A robot's frame is welded from 40 mm square steel tube with 2 mm walls. Bolts pass straight through the tubes and would squash them. This part takes the clamp force instead.

- Datum: the tube's outer top face. The part stands on the inside of the opposite wall, 38 mm below, and must end level with the datum.
- The hole in the top wall will be opened to suit the part, up to 20 mm.
- Four places per frame take M10 bolts and ten take M8. One version for all is wanted.
- Clamp force: up to 15 kN.
- It is fitted before the frame is coated, and must not drop into the tube when a bolt is drawn.
- 2,100 a year.

A plain steel sleeve does this job. It can be welded to the frame at the top wall, so it stays put, and it takes the same coat.

Precision tube of 16 mm outside and 11 mm bore has 106 mm² of section. At 15 kN that is 141 MPa, against a yield strength of 235 MPa. The bore clears an M10 bolt, and an M8 passes with more play, so one piece serves all fourteen places.

The length is 38 mm: the tube's 40 mm less the one wall that it stands on. Its upper end is then level with the outside, and the bolted part presses on sleeve and tube together.

At 2,100 a year the piece should need one operation. Stock tube already has both diameters, so sawing to length is all.

The part in CadQuery (millimetres):

```python
"""Rail spacer."""

import cadquery as cq

TUBE = 40
TUBE_WALL = 2
SPACER_D = 16
SPACER_BORE = 11
SPACER_LENGTH = TUBE - TUBE_WALL  # keeps the bolts from crushing the rails


spacer = (
    cq.Workplane("XY")
    .circle(SPACER_D / 2)
    .circle(SPACER_BORE / 2)
    .extrude(-SPACER_LENGTH)
)

result = spacer
```
